Datum: centre of the underside; x along, y to the rear.
- Job: closes the vacuum space under a slit valve's frame and carries its drive.
- Frame above: 445 × 116 mm, R5; seal line 380 × 68; M6 threads at x ±52, ±160, y ±43; 6 mm dowel holes at (±207, 12).
- Chamber's M8 bolts pass at (±207, ±38).
- Two cylinders below: M6 threads at x ±86, ±130, y ±43; 6 mm dowels, 9 proud, at (-131, -20), (-85, 20), (85, -20), (131, 20).
- Bellows flange below: flat, 98 mm, six 5.5 mm holes on 86, first on x; O-ring 62 × 3.
- Stem, 50 mm, passes the centre and sways 1.5 mm.
- Covers: 2 mm sheet, 277 wide, at y ±51, reaching 5.5 mm above the underside.
- Load: the gate's thrust, 5.2 kN to the rear at 130 mm above the datum, arrives through the cylinders; vacuum 1e-7 mbar above, air below.
- 500 a year.

This plate is a vacuum wall full of fixings, so the holes inside the seal line must be blind. I mill it from 6061-T6 plate, 23 mm thick: the dowel holes end 13 mm deep and leave 10 mm of metal, and the M5 threads for the bellows flange leave slightly more.

The top is polished, because the frame's ring seals on it. The cylinder screws go in from above, outside that ring, with heads sunk in 6.5 mm counterbores so that the frame lies flat. Two dowels pressed into the top locate the frame.

The centre hole is 54 mm, which gives the stem 2 mm a side for its 1.5 mm of sway. Round it, a groove 2.3 mm deep squeezes the 3 mm O-ring by 23%. Slots 3 mm wide and 6 mm deep take the covers' top edges. Sealing faces are masked when the rest is anodised.

The part in CadQuery (millimetres):

```python
"""Base plate."""

import cadquery as cq

PITCH = {3: 0.5, 4: 0.7, 5: 0.8, 6: 1, 8: 1.25, 10: 1.5, 12: 1.25}
TAP_DEPTH = {3: 7, 5: 10, 6: 16, 8: 16, 10: 19, 12: 21}
CLEARANCE = {3: 3.4, 5: 5.5, 6: 6.6, 8: 9, 10: 11}
COUNTERBORE = {3: 6.5, 6: 11, 8: 14, 10: 17.5}
HEAD_SUNK = 0.5
DOWEL_PRESS = 5.97
DOWEL_SLIP = 6.02
DOWEL_HOLE = 12
BOX_W = 290
SIDE_T = 6
FLANGE_L = 445
FLANGE_R = 5
BASE_T = 23
BOX_D, FLANGE_D, COVER_T = 104, 116, 2  # depths
INNER_X, INNER_Y = BOX_W / 2 - SIDE_T, BOX_D / 2 - COVER_T
NOTCH_W, NOTCH_H = 75, 6
COVER_SLOT, COVER_Y = (281, 3), INNER_Y + COVER_T / 2  # takes the cover's top edge
BONNET_SCREWS = [(x, y) for x in (-160, -52, 52, 160) for y in (-43, 43)]
BONNET_DOWELS = [(-207, 12), (207, 12)]
CHAMBER_BOLTS = [(x, y) for x in (-207, 207) for y in (-38, 38)]  # M8
BELLOWS_ID = 54
NECK_SCREWS = (43, 0, 360, 6)  # radius, start, angle, count
NECK_RING, NECK_GROOVE = (62, 3), (4, 2.3)
CYL_W = 62
CYL_X = INNER_X - CYL_W / 2
CYL_SCREWS, CYL_DOWELS = [(x, y) for x in (-22, 22) for y in (-43, 43)], [(-23, -20), (23, 20)]
HEAD_SCREWS = [(at + x, y) for at in (-CYL_X, CYL_X) for x, y in CYL_SCREWS]
HEAD_DOWELS = [(at + x, y) for at in (-CYL_X, CYL_X) for x, y in CYL_DOWELS]

plate = (
    cq.Workplane("XY")
    .rect(FLANGE_L, FLANGE_D)
    .extrude(BASE_T)
    .edges("|Z")
    .fillet(FLANGE_R)
    .pushPoints([(0, 0)])
    .circle(BELLOWS_ID / 2)
    .cutBlind(BASE_T)
)

# Underside: cover slots, notch, neck groove, tapped holes and dowel holes
plate = (
    plate.pushPoints([(0, -COVER_Y), (0, COVER_Y)])
    .slot2D(*COVER_SLOT)
    .cutBlind(NOTCH_H)
    .pushPoints([(0, -COVER_Y - FLANGE_D / 2)])
    .rect(NOTCH_W, FLANGE_D)
    .cutBlind(NOTCH_H)
    .pushPoints([(0, 0)])
    .circle(NECK_RING[0] / 2 + NECK_GROOVE[0])
    .circle(NECK_RING[0] / 2)
    .cutBlind(NECK_GROOVE[1])
    .polarArray(*NECK_SCREWS)
    .circle(5 / 2)
    .cutBlind(TAP_DEPTH[5])
    .polarArray(*NECK_SCREWS)
    .circle((5 - PITCH[5]) / 2)
    .cutBlind(TAP_DEPTH[5] + 3 * PITCH[5])
    .pushPoints(HEAD_DOWELS)
    .circle(DOWEL_SLIP / 2)
    .cutBlind(DOWEL_HOLE)
    .pushPoints(HEAD_DOWELS)
    .circle(round(DOWEL_SLIP - 0.2, 1) / 2)
    .cutBlind(DOWEL_HOLE + 1)
)

# Top: screw holes and dowel holes
plate = (
    plate.faces(">Z")
    .workplane(origin=(0, 0, BASE_T))
    .pushPoints(HEAD_SCREWS)
    .cboreHole(CLEARANCE[6], COUNTERBORE[6], 6 + HEAD_SUNK)
    .pushPoints(BONNET_SCREWS)
    .hole(CLEARANCE[6])
    .pushPoints(CHAMBER_BOLTS)
    .hole(CLEARANCE[8])
    .pushPoints(BONNET_DOWELS)
    .hole(DOWEL_PRESS, DOWEL_HOLE)
    .pushPoints(BONNET_DOWELS)
    .hole(round(DOWEL_PRESS - 0.2, 1), DOWEL_HOLE + 1)
)

result = plate
```
